We need 60 a year of the long outer wall on the plain side of a robot track's bed, 4,000 mm long and 185 mm high. Positions run from mid-length and from the lower edge. Six feet meet the outer face at ±380, ±1,140 and ±1,900 mm, each 140 mm wide and up to 133 mm high, and each may be pulled up with 10 kN, 40 mm out from the face; a cross rib stands behind each.

Sheet covers lie flat on the outer face down to 153 mm. Their M5 screws enter at 172 mm, at ±90, ±500, ±910, ±1,090, ±1,500 and ±1,910 mm. Posts behind the wall take M6 screws from outside at 165 mm, 20 mm either side of −1,000, 0 and 1,000 mm. The 1,150 kg track is lifted on four ends of 45 mm bars pushed in through the wall.

The ribs stand right behind the feet and take their pull, so the wall itself can be thin. I use 8 mm S235, laser-cut, with the small holes tapped and countersunk once the bed is welded, when their places are true.

The lifting bars go through 50 mm holes, 95 mm up. They come in threes at 175 mm pitch in five bays, with only two in the bay at one end, so the crew can pick a pair either side of the centre of gravity. A quarter of the track's weight is 2.8 kN; on 45 × 8 mm of bearing that is 8 MPa, even without the sleeves welded behind the holes. All 14 holes stay clear of the feet. The last one, at +1,685 mm, stands 10 mm further out than the pitch would put it. The bars run right across the bed through windows in two inner webs, and the window there starts at 1,657.5 mm: at +1,675 mm only 42.5 mm of the hole would be open for a 45 mm bar. At +1,685 mm the whole hole is open, with 2.5 mm to spare. Its sleeve, and the matching hole and sleeve in the opposite wall, have to sit at +1,685 mm too, and I've asked their designers for that.

Twelve M5 threads take the covers. The six holes for the posts' screws are countersunk from outside, because the cover's skirt lies flat over them and a raised head would hold it off.

The model, in build123d:

```python
"""Side plate."""

from build123d import *

BED_L = 4000
BED_Z = 35  # underside
PLATE_T = 8  # webs, ribs, and the sides between their holes
FLOOR_Z = 230
FLOOR_T = 10  # the floor between its openings
SIDE_H = FLOOR_Z - FLOOR_T - BED_Z
BAY_PITCH = 750
BAY_YS = [i * BAY_PITCH for i in range(-2, 3)]
SIDE_HOLE_D, SIDE_HOLE_Z, SIDE_HOLE_PITCH = 50, 130, 175
SIDE_HOLE_LAST_Y = 1685  # 10 beyond its pitch, so that the bar clears the edge of the inner webs' windows
SIDE_HOLE_YS = [y + i * SIDE_HOLE_PITCH for y in BAY_YS for i in (-1, 0, 1)][1:-1] + [SIDE_HOLE_LAST_Y]
COVER_T = 1.5
COVER_N = 4
COVER_PITCH = BED_L / COVER_N
COVER_Z = 402
COVER_YS = [(i - (COVER_N - 1) / 2) * COVER_PITCH for i in range(COVER_N)]
SEAM_YS = [y + COVER_PITCH / 2 for y in COVER_YS[:-1]]
COVER_SCREW_END = 20
SKIRT_SCREW_Z, SKIRT_SCREW_YS = 207, (-410, 0, 410)
POST_SCREW_Z = 200
CLEARANCE = {4: 4.5, 5: 5.5, 6: 6.6, 8: 9, 10: 11, 12: 13.5, 16: 17.5}
COUNTERSINK = {6: (13.4, 4), 16: (33.6, 10)}  # ISO 10642: head and key
SIDES = (1, -1)
DOWN = (0, 0, -1)
STANDING = (Align.CENTER, Align.MIN)
POST_HOLES = [(0, s * COVER_SCREW_END, POST_SCREW_Z - COVER_Z + COVER_T) for s in SIDES]
SKIRT_TAPS = [(y + dy, SKIRT_SCREW_Z - BED_Z) for y in COVER_YS for dy in SKIRT_SCREW_YS]
POST_SIDE_HOLES = [(y + dy, POST_SCREW_Z - BED_Z) for y in SEAM_YS for _, dy, _ in POST_HOLES]


def facing(points, way):
    """A place at each point, its z along way."""
    return [Location(Plane(point, z_dir=way)) for point in points]


def side_outline():
    with BuildSketch() as outline:
        Rectangle(BED_L, SIDE_H, align=STANDING)
        with Locations(*((y, SIDE_HOLE_Z - BED_Z) for y in SIDE_HOLE_YS)):
            Circle(SIDE_HOLE_D / 2, mode=Mode.SUBTRACT)
    return outline.sketch


outer_z = 0
way = DOWN

with BuildPart() as plate:
    extrude(side_outline(), amount=PLATE_T)
    with Locations(*SKIRT_TAPS):
        Hole(5 / 2)
    with Locations(*facing([(x, y, outer_z) for x, y in POST_SIDE_HOLES], way)):
        CounterSinkHole(CLEARANCE[6] / 2, COUNTERSINK[6][0] / 2, counter_sink_angle=90)

result = plate.part
```
